A galloping display leopard, lifted at times by its head, needs two side plates that form the skull's frame, 26 mm apart inside. Measured from the neck hinge, x to the nose and z up, each plate meets four things: the hinge journal, 4.95 mm across, in a gap 2.3 mm wide; a levelling stay's journal, also 4.95 mm, at (9.0, -10.7), on the right side only; and two 8 mm square cross beams with M3 threads at (22.0, 3.2) and (37.5, -6.9). A 1.5 mm spring pin stands 1.8 mm out of each beam's right end, at (23.2, 0.0) and (35.1, -4.5). Lifting puts 10 N on the head and up to 40 N on the stay's journal. Indoor use; 400 plates a year.

The hinge gap sets the thickness: 2 mm of sheet in 2.3 mm swings freely. Loads are small, since 40 N on a 5 mm hole in 2 mm sheet is 4 MPa, so aluminium 5052 is ample and keeps the moving head light.

The outline simply wraps the four joints, with 4.5 mm radii round the hinge and beams and 4.25 mm round the stay. A window lightens the middle. The two journals run in 5 mm holes, reamed after laser cutting. The beams get 3.2 mm screw holes and 1.6 mm holes for their pins, which stop a beam from turning on its single screw.

Only the right plate needs the stay's hole and the pin holes. I put them in both, so that one flat part serves both sides.

CAD program (CadQuery, mm):

```python
"""Head plate, drawn flat: the neck hinge ends up at the origin, x points to the nose, and y is the brief's z. The places below are counted from the whole leopard's datum, where the hinge is at (190, 195)."""

import math
import cadquery as cq


def polar(length, angle):
    return cq.Vector(length * math.cos(math.radians(angle)), length * math.sin(math.radians(angle)))


def heading(start, end):
    return math.degrees(math.atan2((end - start).y, (end - start).x))


def on(origin, angle, x, y):
    """A point of a link that lies at origin and points along angle."""
    return origin + polar(x, angle) + polar(y, angle + 90)


def allowance(angle, thickness):
    return math.radians(abs(angle)) * thickness * (1 + K_FACTOR)


BAR_T = 2
BRASS_T = 0.8
K_FACTOR = 0.38  # for the brass shell over the head, whose bends have an inner radius of one thickness; it places the front beam
M3_CLEAR = 3.2
PIVOT_D = 5  # holes for the 4.95 journals
EYE_R = 4.25
CROWN_TOP = cq.Vector(183.5, 222)
CROWN_SLOPE = -23
CROWN_SCREW = 35.5
BROW_FOLD = 58
BROW_ANGLE = -67
POST_L = 6
BROW_POST_L = 5
BEAM_W = 8
BEAM_PIN_AT = 2.4
BEAM_PIN_HOLE = 1.6
BEAM_DROP = BRASS_T + POST_L + BEAM_W / 2
HEAD_BEAM = on(CROWN_TOP, CROWN_SLOPE, CROWN_SCREW, -BEAM_DROP)
HEAD_PIVOT = cq.Vector(190, 195)
BROW_BEND = allowance(BROW_ANGLE, BRASS_T) / 2
BROW = on(CROWN_TOP, CROWN_SLOPE, BROW_FOLD - BROW_BEND, -2 * BRASS_T) + cq.Vector(BRASS_T, 0)  # the inside of the brass shell's upright face starts here
BROW_SCREW_DROP = 10  # the shell's upright face is screwed to the front beam
JAW_SCREW = BROW - cq.Vector(BROW_POST_L + BEAM_W / 2, BROW_SCREW_DROP)
HEAD_BEAMS, HEAD_BEAM_SLOPES = [HEAD_BEAM, JAW_SCREW], [CROWN_SLOPE, -90]
STAY_ARM = polar(14, -50)  # equal at both ends, so that the head stays level
STAY_PIN = HEAD_PIVOT + STAY_ARM


def panel(*knots):
    """A closed outline with a round corner at each knot (place, radius); the knots run clockwise."""
    sides = []
    for (a, a_r), (b, b_r) in zip(knots, knots[1:] + knots[:1]):
        out = heading(a, b) + math.degrees(math.acos((a_r - b_r) / (b - a).Length))
        sides.append((a + polar(a_r, out), b + polar(b_r, out)))
    start = sides[0][0]
    rim = cq.Workplane("XY").moveTo(start.x, start.y)
    for (_, end), (following, _) in zip(sides, sides[1:] + sides[:1]):
        rim = rim.lineTo(end.x, end.y).tangentArcPoint(following, relative=False)
    return rim.close()


def window(radius, *corners):
    return panel(*[(cq.Vector(*p), radius) for p in corners])


def beam_pins(beams, slopes):
    """Where a pair of beams is clocked: each by a corner on the side of the other."""
    return [on(place, slope, way * BEAM_PIN_AT, -BEAM_PIN_AT) for place, slope, way in zip(beams, slopes, (1, -1))]


plate = (
    panel((HEAD_PIVOT, 4.5), (HEAD_BEAM, 4.5), (JAW_SCREW, 4.5), (STAY_PIN, EYE_R))
    .extrude(BAR_T)
    .cut(window(1.5, (200, 192), (207, 192), (217, 188), (207, 187)).extrude(BAR_T))
    .faces(">Z")
    .workplane(origin=(0, 0, 0))
    .pushPoints([HEAD_PIVOT, STAY_PIN])
    .hole(PIVOT_D)
    .pushPoints(HEAD_BEAMS)
    .hole(M3_CLEAR)
    .pushPoints(beam_pins(HEAD_BEAMS, HEAD_BEAM_SLOPES))
    .hole(BEAM_PIN_HOLE)
)

result = plate.translate(HEAD_PIVOT * -1)
```
